- Small gear on a motor that sets a mower's cutting height. It turns a toothed sector whose teeth will be made to match.
- Ratio 5:1, axes 42 mm apart.
- Motor shaft: 6 mm, with a flat 2.5 mm from the axis over its last 6 mm.
- Torque: 1.1 N m while lifting, 2 N m at stall, each time the height is zeroed.
- Motion: less than half a turn, to and fro, at 2 rpm.
- Wet clippings and grit, no regreasing.
- 10,000 a year.

A ratio of 5:1 on 42 mm gives this gear a pitch radius of 7 mm. The stall torque then puts 2 / 0.007 = 286 N on the teeth.

Module 1 gives 14 teeth. Over a 6 mm face the root stress is 286 / (6 x 1 x 0.277) = 172 MPa, if the roots are rounded as on standard teeth. Module 0.5 would give 28 teeth but 270 MPa, too much for many pressed stainless grades. The grade still has to be proved by repeated stalls.

Sharp roots would miss that 172 MPa by far. They would be only 1.39 mm thick, and the load at the tip would act 2.11 mm above them: 6 x 286 x 2.11 / (6 x 1.39²) = 312 MPa, before the notch adds its share. So the bottom of each gap is a full round of 0.66 mm radius. The weakest section is 1.57 mm thick and 1.72 mm below the load, which gives 6 x 286 x 1.72 / (6 x 1.57²) = 200 MPa. The grade must be chosen for this stress, not for the 172 MPa. The round clears the sector's teeth if they stand no more than 0.85 mm above their pitch circle.

Stainless needs no plating, which would wear off the flanks. Pressing and sintering forms the teeth and the D-shaped bore in one go, and a plain 6 mm slice with no hub fills the die evenly. The bore is 6.04 mm, which leaves 2.7 mm of metal under the tooth roots. It slips onto the shaft, and retaining compound in the 0.02 mm gap all round keeps it there. The teeth are 0.08 mm thin, so a little grit doesn't jam them.

CAD program (build123d, mm):

```python
"""Lift pinion."""

from math import acos, cos, degrees, pi, radians, sin, tan
from build123d import *

MODULE = 1
PINION_TEETH = 14
GEAR_WIDTH = 6
MESH_ANGLE = 50


def polar(r, angle):
    return r * cos(radians(angle)), r * sin(radians(angle))


def lean(height, draft):
    return abs(height) * tan(radians(draft))


def corners(points):
    return zip([points[-1], *points[:-1]], points, [*points[1:], points[0]])


def block(x0, x1, y0, y1, z0, z1):
    return Solid.make_box(x1 - x0, y1 - y0, z1 - z0, Plane((x0, y0, z0)))


def post(x, y, z0, z1, d, draft=0, plane=Plane.XY):
    """Round, d across at z0, narrowing toward z1 by the draft."""
    base = Plane(plane.from_local_coords((x, y, z0)), plane.x_dir, plane.z_dir * (1 if z1 > z0 else -1))
    if not draft:
        return Solid.make_cylinder(d / 2, abs(z1 - z0), base)
    return Solid.make_cone(d / 2, d / 2 - lean(z1 - z0, draft), abs(z1 - z0), base)


def cut(*tools):
    add(list(tools), mode=Mode.SUBTRACT)


def d_hole(d, flat, z0, z1):
    return post(0, 0, z0, z1, d) - block(-d, d, flat, d, min(z0, z1) - 1, max(z0, z1) + 1)


def involute_teeth(teeth, middles, addendum=1.0):
    """Edges of teeth of 20 degrees, from root to root, centred on the given angles."""
    pitch = MODULE * teeth / 2
    base, root, tip = pitch * cos(radians(20)), pitch - 1.25 * MODULE, pitch + addendum * MODULE
    roll = lambda r: degrees(tan(acos(min(base / r, 1))) - acos(min(base / r, 1)))
    half = lambda r: degrees((pi * MODULE / 2 - 0.08) / (2 * pitch)) + roll(pitch) - roll(r)
    start = max(base, root)
    flanks = []
    for middle in middles:
        for way, radii in ((-1, (start, (start + tip) / 2, tip)), (1, (tip, (start + tip) / 2, start))):
            flank = [Edge.make_three_point_arc(*[polar(r, middle + way * half(r)) for r in radii])]
            if root < base and way > 0:
                # A full round, tangent to both flanks, leads to the next tooth; closed_face adds the short line from its end up to that tooth's flank
                gap = radians(180 / teeth - half(base))
                touch = root * cos(gap) / (1 - sin(gap))
                near, far = polar(touch, middle + half(base)), polar(touch, middle + 360 / teeth - half(base))
                flank += [Edge.make_line(polar(base, middle + half(base)), near), Edge.make_three_point_arc(near, polar(root, middle + 180 / teeth), far)]
            flanks.append(flank)
    return flanks


def closed_face(runs):
    return Face(Wire([edge for _, run, following in corners(runs) for edge in (*run, Edge.make_line(run[-1] @ 1, following[0] @ 0))]))


with BuildPart() as part:
    extrude(closed_face(involute_teeth(PINION_TEETH, [MESH_ANGLE + 180 + (k + 0.5) * 360 / PINION_TEETH for k in range(PINION_TEETH)])), GEAR_WIDTH, (0, 0, 1))
    cut(d_hole(6.04, 2.52, 0, GEAR_WIDTH))

result = part.part
```
